This part carries a track sprocket on the shaft of a small gear motor. The sprocket has no other support.

Datum: outer face of the plate that the motor hangs behind, distances outboard.
- Motor shaft 4 mm, 3.5 mm across its flat, ending at 11.5 mm.
- Two motor screw heads on the plate, 8.5 mm from the axis: 5.7 mm in diameter, 1.65 mm high.
- Inner toothed disc from 9 to 11 mm, with a 10.3 mm D hole, its flat 4.15 mm from the axis. It takes the torque.
- Outer toothed disc 2 mm thick, its inner face at 39 mm, held by an M4 x 8 screw on the axis.
- Torque 0.93 N m and about 45 N sideways at 25 mm, both at stall.
- The sprocket's place along the shaft must come right without measuring.
- It comes off with hand tools, without disturbing the motor.
- 2,000 a year.

Everything here is round about one axis except the drive flat and two cross holes, so it is turned from 10 mm 6061-T6 bar, 38.2 mm long.

The 4 mm bore is 10.7 mm deep with a flat floor. The shaft's end stops on it, which puts the far end at 39 mm and leaves 0.8 mm to the plate. No gauge is needed.

A flat milled 4 mm from the axis drives the inner disc. On the opposite side two M3 holes, 2.6 and 6.4 mm from the inner end, take set screws 5 mm long that bear on the shaft's flat. The 3 mm wall gives them six turns of thread.

Both screws lie between plate and disc, where a key reaches them. They stand 1.5 mm proud, and the nearer one passes over the motor screws' heads with about 0.25 mm to spare.

The outer end is tapped M4, 7.5 mm deep.

CAD program (CadQuery, mm):

```python
"""Coupling. z = 0 is its inner end, 0.8 mm outboard of the plate's outer face; +z points outboard. Bored for the 25GA's 4 mm D shaft. The set screws come from -x; the flat on +x drives the inner toothed disc."""

from math import radians, tan
import cadquery as cq

PLATE_T = 3.0  # thickness of the plate that the motor hangs behind
SPROCKET_GAP = 28.0
PLATE_Y, TRACK_Y = 105.0, 130.0  # from the middle of the chassis: the plate's outer face, the middle of the sprocket
WHEEL_MID = TRACK_Y - PLATE_Y  # the middle of the sprocket, from the plate's outer face
LEAD_IN = 0.3
M4_TAP = (4.0, 7.5, 9.8)
TAP_DRILL = {2.5: 2.05, 3.0: 2.5, 4.0: 3.3}
SHAFT_D = 4.0
SHAFT_L = 14.5
COUPLING_D, COUPLING_FLAT, COUPLING_START, COUPLING_EDGE = 10.0, 4.0, 0.8, 0.5
COUPLING_L = WHEEL_MID + SPROCKET_GAP / 2 - COUPLING_START
COUPLING_BORE_L = SHAFT_L - PLATE_T - COUPLING_START  # the shaft's end stops on the floor, which sets the teeth on the track's line
COUPLING_PILOT = (2.5, 12.0)
SET_SCREW_D = 3.0
SET_SCREW_ZS = (2.6, 6.4)


def drilled(d, depth):
    """Half the section of a drilled hole with its 118 degree point, as (r, depth)."""
    return [(d / 2, depth), (0, depth + d / 2 / tan(radians(59)))]


def tapped(d, thread, depth):
    return [(d / 2, 0), (d / 2, thread), (TAP_DRILL[d] / 2, thread), *drilled(TAP_DRILL[d], depth)]


r, bore, edge = COUPLING_D / 2, SHAFT_D / 2, COUPLING_EDGE
outside = [(r - edge, 0), (r, edge), (r, COUPLING_L - edge), (r - edge, COUPLING_L)]
socket = [(bore + LEAD_IN, 0), (bore, LEAD_IN), (bore, COUPLING_BORE_L), (COUPLING_PILOT[0] / 2, COUPLING_BORE_L), *drilled(*COUPLING_PILOT)]
coupling = (
    cq.Workplane("XZ")
    .polyline([*outside, *[(x, COUPLING_L - z) for x, z in tapped(*M4_TAP)], *socket[::-1]])
    .close()
    .revolve(360, (0, 0), (0, 1))
)
flat = cq.Workplane("XY", origin=(COUPLING_FLAT, 0, 0)).box(r, COUPLING_D, COUPLING_L, centered=(False, True, False))
set_screws = cq.Workplane("YZ").pushPoints([(0, z) for z in SET_SCREW_ZS]).circle(SET_SCREW_D / 2).extrude(-r)

result = coupling.cut(flat).cut(set_screws)
```
